- Holds the right side of a small flight camera in a drone's nose. A mirrored partner holds the left.
- Datum: foot of the right nose post on the floor plate; x outward, y forward, z up, mm.
- Post: 6 across, 39 tall between two plates.
- Camera: 20 wide and about 20 square, centred at x = -21.5, with an M2 side screw at y = -18. It tilts to 45° and must clear the floor; some owners want it mounted higher. The upper plate is cut away above the camera, which may stand up through the opening.
- A transmitter's front edge lies at y = -33.
- The camera is fitted last, between two holders already in place.
- Load: 0.85 N at full thrust, plus crash knocks and vibration.
- 5,000 of this hand a year.

A soft sleeve on the round post lets the bracket swing aside for the camera and then stay put. It is moulded in TPU, which also cushions the camera. The sleeve is 38.8 mm tall with a 5.8 mm bore, so it grips the 6 mm post along its length yet turns by hand.

A 3 mm web runs inward to a 3 mm cheek beside the camera. The cheek stands 1.2 mm clear of the camera's side, and a raised land closes that gap, so the screw clamps on the land and the rest of the cheek stays free.

The screw hole is 19 mm up. A 20 mm square camera has a half-diagonal of 14 mm, which leaves 5 mm over the floor at any tilt. A 10 mm slot above offers higher positions. The cheek ends about 2.5 mm short of the transmitter. A window lightens the web.

CAD program (CadQuery, mm):

```python
"""Right camera bracket."""

import math

import cadquery as cq

M2_MOULDED = 2.4
ARM_T = 6
MAIN_T = 3
DECK_GAP = 30
NOSE_GAP = ARM_T + MAIN_T + DECK_GAP
NOSE_POST = (21.5, 126)
SPACER_D = 6
SLEEVE_D = 9.4
SLEEVE_GRIP, SLEEVE_LEAD, SLEEVE_END_PLAY = 0.2, 0.6, 0.2  # a sleeve is stretched over its post
SLEEVE_BORE = SPACER_D - SLEEVE_GRIP
BRACKET_SLEEVE_H = NOSE_GAP - SLEEVE_END_PLAY
CAMERA_W = 20  # micro camera, M2 side screws
CHEEK_GAP, CHEEK_T, CHEEK_FRONT, CHEEK_TOP = 22.4, 3, -10, NOSE_GAP - 1
CHEEK = [(CHEEK_FRONT, 0, 0), (CHEEK_FRONT, CHEEK_TOP, 0), (-24.5, CHEEK_TOP, 3), (-26, 26, 10), (-31, 18, 6), (-25, 0, 3)]
WEB_WINDOW_Z, WEB_WINDOW_R, WEB_WINDOW_W = (7, 23), 8.5, 4.5
CAMERA_Y = -18
CAMERA_Z, CAMERA_LAND_W = 19, 7  # a camera clears the bottom plate up to 45 degrees of tilt
CAMERA_SLOT_Z, CAMERA_SLOT_L = 27.5, 10


def sleeve_bore(height):
    """The room for a post, with a lead-in at each end."""
    r = SLEEVE_BORE / 2
    lower = [(0, 0), (r + SLEEVE_LEAD, 0), (r, SLEEVE_LEAD)]
    upper = [(x, height - z) for x, z in reversed(lower)]
    return cq.Workplane("XZ").polyline(lower + upper).close().revolve(360, (0, 0, 0), (0, 1, 0))


def bracket_knee():
    """Where the middles of web and cheek meet."""
    return cq.Vector((CHEEK_GAP + CHEEK_T) / 2 - NOSE_POST[0], CHEEK_FRONT, 0)


knee = bracket_knee()
cheek = cq.Plane.named("YZ", origin=(knee.x - CHEEK_T / 2, 0, 0))
highest = CAMERA_SLOT_Z + (CAMERA_SLOT_L - M2_MOULDED) / 2
web = cq.Plane(
    origin=knee.normalized() * WEB_WINDOW_R,
    xDir=knee,
    normal=knee.cross(cq.Vector(0, 0, 1)),
)

# the web, from the post to the cheek
part = (
    cq.Workplane("XY")
    .moveTo(knee.x / 2, knee.y / 2)
    .slot2D(knee.Length + CHEEK_T, CHEEK_T, math.degrees(math.atan2(knee.y, knee.x)))
    .extrude(CHEEK_TOP)
)
window = (
    cq.Workplane(web)
    .moveTo(0, sum(WEB_WINDOW_Z) / 2)
    .slot2D(WEB_WINDOW_Z[1] - WEB_WINDOW_Z[0], WEB_WINDOW_W, 90)
    .extrude(CHEEK_T, both=True)
)
sleeve = cq.Workplane("XY").circle(SLEEVE_D / 2).extrude(BRACKET_SLEEVE_H)
part = part.cut(window).union(sleeve).cut(sleeve_bore(BRACKET_SLEEVE_H))

# the cheek and the land that the camera's screw clamps it to: in the hole, or higher up in the slot
plate = cq.Workplane(cheek).polyline([corner[:2] for corner in CHEEK]).close().extrude(CHEEK_T)
for y, z, radius in CHEEK:
    if radius:
        plate = plate.edges(cq.selectors.NearestToPointSelector((knee.x, y, z))).fillet(radius)
land = (
    cq.Workplane(cheek)
    .moveTo(CAMERA_Y, (CAMERA_Z + highest) / 2)
    .slot2D(highest - CAMERA_Z + CAMERA_LAND_W, CAMERA_LAND_W, 90)
    .extrude((CAMERA_W - CHEEK_GAP) / 2)
)
screw_holes = (
    cq.Workplane(cheek)
    .moveTo(CAMERA_Y, CAMERA_Z)
    .circle(M2_MOULDED / 2)
    .moveTo(CAMERA_Y, CAMERA_SLOT_Z)
    .slot2D(CAMERA_SLOT_L, M2_MOULDED, 90)
    .extrude(CHEEK_T, both=True)
)

result = part.union(plate).union(land).cut(screw_holes)
```
